Pellets fall from a cutting rotor and have to slide into a tray. Take the rotor's axis as zero, x downstream and z up. The rotor is 100 mm in diameter and 70 mm wide, and cuts on its upstream side at x = −50. A block under the knife ends at z = −50 and the front wall at z = −52. The rear wall's face is 38 mm behind the rotor's middle and has M5 threads at (−22, −76) and (2, −108). The tray's rim is at z = −275, its middle about 100 mm downstream. A finger guard of 1.5 mm sheet will be welded in over the lower half, 40 mm above the sliding floor, with an upright bar under its lower end that halves the mouth, so that no hand reaches the rotor. Pellets may be damp. Forty a year.

Damp pellets stick on a shallow slope, so the floor drops from (−68, −57) to (85, −265), which is 54° over 258 mm. It begins upstream of the cut, under the knife's block, and ends 10 mm above the tray's rim.

The section is a U of 1.5 mm stainless 304, laser-cut with two bends. It is 76 mm wide outside and 73 mm inside, so it takes in the whole 70 mm rotor and lies flat against the rear wall. Sides 45 mm deep stand 2 mm above the finger guard, enough for its weld.

The upper end is cut level at z = −54. That clears the rotor and the knife's block by 4 mm and the front wall by 2 mm. Two 5.5 mm holes in the rear side take the screws; the front side stays plain.

The model, in build123d:

```python
"""Chute."""

from functools import cache
from build123d import *

X, Y, Z = Vector(1, 0, 0), Vector(0, 1, 0), Vector(0, 0, 1)
CUT = Mode.SUBTRACT
CLEAR = {3: 3.4, 4: 4.5, 5: 5.5, 6: 6.6, 8: 9, 10: 11, 12: 13.5}  # ISO 273, medium


def at(point, axis=Z, turn=0):
    """The place of a piece whose own z runs along axis. Its own x lies along y if the axis is x, else along x."""
    axis = Vector(axis).normalized()
    first = Y if abs(axis.X) > 0.999 else X
    return Plane(point, first - axis * first.dot(axis), axis).location * Rot(Z=turn)


TROUGH_T = 1.5
HOOD_X = (-170, 81)
CHAMBER_W = 76
CHUTE_SCREWS = [(-22, -76), (2, -108)]
CHUTE = ((-68, -57), (85, -265))
CHUTE_DEEP = 45
CHUTE_RUN = Vector(CHUTE[1][0] - CHUTE[0][0], 0, CHUTE[1][1] - CHUTE[0][1])
CHUTE_FRAME = Plane((CHUTE[0][0], 0, CHUTE[0][1]), Y, CHUTE_RUN)


def across(x):
    """Sketch plane (y, z) at x; it extrudes toward +x."""
    return Plane.YZ.offset(x)


def side(y):
    """Sketch plane (x, z) at y; it extrudes toward -y."""
    return Plane.XZ.offset(-y)


def level(z):
    return Plane.XY.offset(z)


def prism(points, plane, amount, mode=Mode.ADD, r=0):
    """Extrudes an outline. A corner's third number, or else r, is its radius."""
    with BuildSketch(plane) as sketch:
        flat = [p[:2] for p in points]
        area = sum(a[0] * b[1] - a[1] * b[0] for a, b in zip(flat, flat[1:] + flat[:1]))
        Polygon(*(flat if area > 0 else flat[::-1]), align=None)
        for p in points:
            if radius := (p[2] if len(p) > 2 else r):
                fillet(sketch.vertices().sort_by_distance((p[0], p[1], 0))[0], radius)
    extrude(sketch.sketch, amount, dir=plane.z_dir, mode=mode)


def block(x, y, z, mode=Mode.ADD, r=0, along=Z):
    """A block between three pairs of limits, its edges along one axis rounded by r."""
    (u, v, w), plane, way = ((y, z, x), across, 1) if along == X else ((x, z, y), side, -1) if along == Y else ((x, y, z), level, 1)
    with BuildSketch(plane(min(w) if way > 0 else max(w))) as sketch:
        with Locations((sum(u) / 2, sum(v) / 2)):
            size = abs(u[1] - u[0]), abs(v[1] - v[0])
            RectangleRounded(*size, r) if r else Rectangle(*size)
    extrude(sketch.sketch, abs(w[1] - w[0]), mode=mode)


def rods(d, starts, axis, length, mode=Mode.ADD):
    with Locations(*[at(p, axis) for p in starts]):
        Cylinder(d / 2, length, align=(Align.CENTER, Align.CENTER, Align.MIN), mode=mode)


def holes(d, mouths, axis, depth):
    rods(d, mouths, axis, depth, CUT)


def folded(points, t, plane, width, r=None):
    """Bent sheet: points run along one face, and the metal lies to their left. r is the inside radius."""
    r = r or t
    line = [Vector(*p[:2]) for p in points]
    ways = [(b - a).normalized() for a, b in zip(line, line[1:])]
    near, far = [], []
    for k, p in enumerate(line):
        a, b = ways[max(k - 1, 0)], ways[min(k, len(ways) - 1)]
        q = p + Z.cross(a + b) * (t / (1 + a.dot(b)))
        turn, inside = a.cross(b).Z, points[k][2] if len(points[k]) > 2 else r
        radii = (0, 0) if abs(turn) < 1e-9 else (inside + t, inside) if turn > 0 else (inside, inside + t)
        near.append((p.X, p.Y, radii[0]))
        far.append((q.X, q.Y, radii[1]))
    prism(near + far[::-1], plane, width)


@cache
def make_chute():
    w = CHAMBER_W / 2
    with BuildPart() as part:
        folded([(-w, CHUTE_DEEP), (-w, 0), (w, 0), (w, CHUTE_DEEP)], TROUGH_T, CHUTE_FRAME, CHUTE_RUN.length)
        block(HOOD_X, (-w, w), (CHUTE[0][1] + 2 * TROUGH_T, 0), CUT)
        holes(CLEAR[5], [(x, w, z) for x, z in CHUTE_SCREWS], -Y, TROUGH_T)
    return part.part


result = make_chute()
```
